When a table's folding leaf is put away, it lies on this crosspiece, which also guides it: the leaf's lower panel slides up over the front edge and across the top on its way in and out. Two uprights, each 25 mm thick and 505 mm apart between centres, carry the piece at its ends and can be notched to suit. A 3 mm felt strip, 380 mm long, is glued over its top and front edge. The leaf's resting face lies 53 mm above a fixed board. The leaf weighs about 55 N; if someone lets go of it, it can land with up to 9 J. Indoor use, 1,500 a year.

A plain bar across the uprights does the job: MDF 530 × 50 × 25 mm, sawn, routed and lacquered. Its ends run over the full thickness of both uprights. With the felt it takes 28 of the 53 mm.

The clear span is 480 mm. The whole 55 N at mid-span would bend it by about 0.65 mm, so the stowed leaf stays level. The 9 J drop is another matter and has to be tested.

Both long top edges are rounded to 4 mm, so that the felt wraps over without a crease and the sliding panel meets no corner. Two countersunk 4.5 mm holes at each end, 20 mm apart across the bar, take wood screws down into the uprights. Their heads lie flush, out of the leaf's way.

The part in CadQuery (millimetres):

```python
"""Leaf rest."""

import cadquery as cq

BOARD_T = 25
RISER_X = 252.5
REST_W = 50
REST_NOSE_R = 4
REST_SCREWS = (-10, 10)
REST_L = 2 * RISER_X + BOARD_T
SCREW_HOLE = 4.5
SCREW_SINK = 8
SIDES = (1, -1)

rest = (
    cq.Workplane("XY", origin=(0, 0, -BOARD_T))
    .box(REST_L, REST_W, BOARD_T, centered=(True, True, False))
    .edges("|X and >Z")
    .fillet(REST_NOSE_R)
    .faces(">Z")
    .workplane(origin=(0, 0, 0))
    .pushPoints([(s * RISER_X, y) for s in SIDES for y in REST_SCREWS])
    .cskHole(SCREW_HOLE, SCREW_SINK, 90)
)

result = rest
```
